A leg lies in a cradle hung on webbing straps between two tubes. At each strap end a buckle body must sit on the tube and hold the webbing with a cam lever. Datum: tube axis; x away from the leg, z up.

- Tube: 19 mm across, with a pin 3 mm thick and 4 mm high standing on its underside
- Webbing: 25 x 1.5 mm, crossing the tube
- Lever: cam 25 mm wide, lid 32 mm wide. It turns on a 3 mm pin, 10 mm toward the leg and 7 mm above the webbing's bed. Its lid rests 11 mm above the bed and reaches to x = 18.
- Load: 60 N in the strap, of which 50 N pulls down at the edge nearest the leg
- Must not roll on the tube; fitted from the tube's end
- Disinfectant, van transport
- 6,000 a year

Clamp, webbing bed and lever bearings come out as one moulding in glass-filled PA6. The mould's slide forms the tube seat and the slit below it; the lever's pin hole is drilled in a jig.

The collar has a 2.5 mm wall and a 1.5 mm slit. One tapping screw through the ear below draws it tight.

Friction alone shouldn't hold the strap's pull. Down at the edge and inward along the bed, it gives 50 x 18 + 33 x 13 = 1.3 N m. A keyway 3.2 mm wide takes the tube's pin, which then carries about 115 N at 11.5 mm from the axis.

The bed lies 13 mm above the axis and is 36 mm long, so the webbing is supported right across the tube. Cheeks 26 mm apart guide it with 0.5 mm on each side. They are 3 mm thick and 11 mm high: they carry the lever's pin, and their tops are the stop for its lid.

The part in CadQuery (millimetres):

```python
"""Calf clip."""

import math
import cadquery as cq

SMALL_PILOT = 2.2
TUBE_D = 19
CLIP_HALF, CLIP_W, CLIP_WALL, CLIP_DECK, CLIP_H, CLIP_SLIT = 18, 32, 2.5, 3.5, 11, 1.5
CLIP_KEY_D, CLIP_KEY_L = 3, 4  # a weld pin under the bar keeps each clip from rolling
LEVER_AT, LEVER_PIN = (-10, 7), 3  # the buckle's pin, from the middle of the deck
STRAP_W = 25
CLIP_SCREW, CLIP_EAR = 7, 4

d = TUBE_D
deck, w, inner = d / 2 + CLIP_DECK, CLIP_W / 2, STRAP_W / 2 + 0.5
screw_z = -d / 2 - CLIP_SCREW


def tan(degrees):
    return math.tan(math.radians(degrees))


def channel(x, inset):
    """The strap's channel, across the clip at x."""
    bottom, top, floor = deck - CLIP_WALL, deck + CLIP_H, deck - inset
    side, wall = w - inset, inner + inset
    return (
        cq.Workplane("YZ", origin=(x, 0, 0))
        .moveTo(-w + 1.5, bottom + inset)
        .lineTo(w - 1.5, bottom + inset)
        .tangentArcPoint((side, bottom + 1.5), relative=False)
        .lineTo(side, top - 1)
        .tangentArcPoint((w - 1, top - inset), relative=False)
        .lineTo(wall, top - inset)
        .lineTo(wall, floor)
        .lineTo(-wall, floor)
        .lineTo(-wall, top - inset)
        .lineTo(-w + 1, top - inset)
        .tangentArcPoint((-side, top - 1), relative=False)
        .lineTo(-side, bottom + 1.5)
        .tangentArcPoint((-w + 1.5, bottom + inset), relative=False)
        .close()
        .val()
    )


def ear(x, inset):
    """The clamping ear under the bar, across the clip at x."""
    bottom, top, side = screw_z - 4, -d / 2 - inset, 5 - inset
    return (
        cq.Workplane("YZ", origin=(x, 0, 0))
        .moveTo(-2, bottom + inset)
        .lineTo(2, bottom + inset)
        .tangentArcPoint((side, bottom + 3), relative=False)
        .lineTo(side, top)
        .lineTo(-side, top)
        .lineTo(-side, bottom + 3)
        .tangentArcPoint((-2, bottom + inset), relative=False)
        .close()
        .val()
    )


def tapered(outline, reach, draft):
    """An outline that narrows by its draft from the middle toward both sides."""
    sections = [outline(x, abs(x) * tan(draft)) for x in (-reach, 0, reach)]
    return cq.Workplane(obj=cq.Solid.makeLoft(sections, True))


def slot(width, deep):
    """A slot below the bar's seat, along the whole clip."""
    height = d / 2 + deep
    return cq.Workplane("XY").box(width, CLIP_W, height, centered=(True, True, False)).translate((0, 0, -height))


# A round boss whose ends are shallow cones, so that it leaves a mould that parts along its axis.
r, end = d / 2 + CLIP_WALL, w - 3
sleeve = (
    cq.Workplane("XY")
    .polyline([(0, -end), (r - 5, -end), (r, -end + 0.8), (r, end - 0.8), (r - 5, end), (0, end)])
    .close()
    .revolve(360, (0, 0, 0), (0, 1, 0))
)

boss_l = CLIP_EAR + 7
boss = cq.Workplane(
    obj=cq.Solid.makeCone(3.2, 3.2 - boss_l * tan(2), boss_l, cq.Vector(0, 0, screw_z), cq.Vector(-1, 0, 0))
)

clip = (
    sleeve
    .union(tapered(channel, CLIP_HALF, 0.6))
    .union(tapered(ear, CLIP_EAR, 2))
    .union(boss)
)

# What the mould's slide leaves hollow: the bar's seat, the keyway and the slit.
clip = (
    clip
    .cut(cq.Workplane("XZ").circle(d / 2).extrude(w, both=True))
    .cut(slot(CLIP_SLIT, 12))
    .cut(slot(CLIP_KEY_D + 0.2, CLIP_KEY_L + 0.2))
)

# The clamping screw's clearance and pilot holes, and the buckle's pin
screw = cq.Workplane("YZ", origin=(0, 0, screw_z))
lever = cq.Workplane("XZ").center(LEVER_AT[0], deck + LEVER_AT[1])
clip = (
    clip
    .cut(screw.circle(3.2 / 2).extrude(10))
    .cut(cq.Workplane("YZ", origin=(-12, 0, screw_z)).circle(SMALL_PILOT / 2).extrude(12))
    .cut(lever.circle(LEVER_PIN / 2).extrude(w, both=True))
)

result = clip
```
